Nine M10 socket screws clamp a robot's cast aluminium arm to its elbow reducer. Each is tightened to 40 kN. The screws stand on a 74 mm circle, evenly spaced, and their heads are 16 mm across. The casting is A356 and may be pressed with 100 MPa at most.

Design what goes between heads and casting. The seat is flat and will be milled to your outline. You reach it only through a round window of 100 mm, in line with the circle. A grease nipple stands in the middle; keep 30 mm free for it.

The joint sees full load reversals, and it is dry and covered. One per robot, 150 robots a year.

Under a bare head there are only π/4 x (16² - 11²) = 106 mm², so 40 kN would press the casting with 377 MPa. Loose washers would need 25 mm each to stay under the limit, and the screws stand only 25 mm apart. One ring for all nine does the same and is a single piece to place through the window.

It is 95.4 mm outside, which passes the 100 mm window, and 52.6 mm inside. Less nine 11 mm holes, that leaves 4,120 mm². The nine screws then press with 360,000 / 4,120 = 87 MPa.

The thickness must spread the load that far. At 45° through 6 mm, a 16 mm head acts on 28 mm, more than the ring's 21.4 mm width and the 25 mm between screws.

C45 bears the heads. The ring is flat with plain holes, so the laser makes it complete, and it is blackened.

CAD program (CadQuery, mm):

```python
"""Elbow screw ring."""

import cadquery as cq

CLEAR = {3: 3.4, 4: 4.5, 5: 5.5, 6: 6.6, 8: 9, 10: 11, 12: 13.5}
out_pcd, out_count, out_screw, out_turn = 74, 9, 10, 0
SCREW_RING_T = 6
SCREW_RING_W = 22  # the screws' full preload bears on the arm with under 90 MPa

width = SCREW_RING_W - 0.6

result = (
    cq.Workplane("XY")
    .circle((out_pcd + width) / 2)
    .circle((out_pcd - width) / 2)
    .extrude(SCREW_RING_T)
    .cut(
        cq.Workplane("XY")
        .polarArray(out_pcd / 2, out_turn, 360, out_count)
        .circle(CLEAR[out_screw] / 2)
        .extrude(SCREW_RING_T)
    )
)
```
